A tray of electronics stands out like a shelf from the end cap of a sealed tube. Design the one piece that joins tray and cap.

Zero lies on the cap's flat inner face, on the centre line, level with the tray's top.
- Cap: two M8 threads, 42 either side and 26 up, taking 12 mm of screw.
- Tray: 10 mm aluminium with two 9 mm holes, 20 either side and 26 from the cap. Its screws are put in from below.
- Two cable connectors poke through the cap, 62 either side; their undersides are 47.5 up.

The loaded tray weighs 6 kg, with its centre 285 mm from the cap, and nothing supports the far end. Allow 2 g when the vehicle is craned, which makes 34 Nm. The air inside is dry. Only 2 are needed each year.

Two flat faces at a right angle call for a length of standard angle. It is 6061, 40 x 40 x 8, sawn to 120 mm and drilled in a jig; a bent or machined bracket would gain nothing for two pieces.

The tray's 34 Nm bends the legs at the heel. Across 120 mm, 8 mm of thickness gives 34,000 / (120 x 8² / 6) = 27 MPa, far below the metal's yield. The cap's screws act 26 mm above the heel, so each pulls with about 0.65 kN.

The 40 mm leg passes 7.5 mm under the connectors. The upright leg has 9 mm clearance holes. The flat leg lies on top of the tray and is itself tapped M8 through its 8 mm, so the tray's screws need no nuts inside the tube.

The part in CadQuery (millimetres):

```python
"""Tray angle."""

import cadquery as cq

CLEARANCE = {3: 3.4, 4: 4.5, 5: 5.5, 6: 6.6, 8: 9, 10: 11, 12: 13.5, 16: 17.5, 30: 33}
SIDES = (1, -1)

TRAY_ANGLE = (40, 8, 120)


def angle(leg, wall, length, wall_holes, seat_holes):
    """One leg stands on y = 0, the other lies on z = 0."""
    part = (
        cq.Workplane("YZ")
        .polyline([(0, 0), (leg, 0), (leg, wall), (wall, wall), (wall, leg), (0, leg)])
        .close()
        .extrude(length / 2, both=True)
    )
    wall_drills = (
        cq.Workplane("XZ")
        .pushPoints([(side * wall_holes[0], wall_holes[1]) for side in SIDES])
        .circle(CLEARANCE[8] / 2)
        .extrude(-wall)
    )
    seat_drills = (
        cq.Workplane("XY")
        .pushPoints([(side * seat_holes[0], seat_holes[1]) for side in SIDES])
        .circle(8 / 2)
        .extrude(wall)
    )
    return part.cut(wall_drills).cut(seat_drills)


result = angle(*TRAY_ANGLE, (42, 26), (20, 26))
```
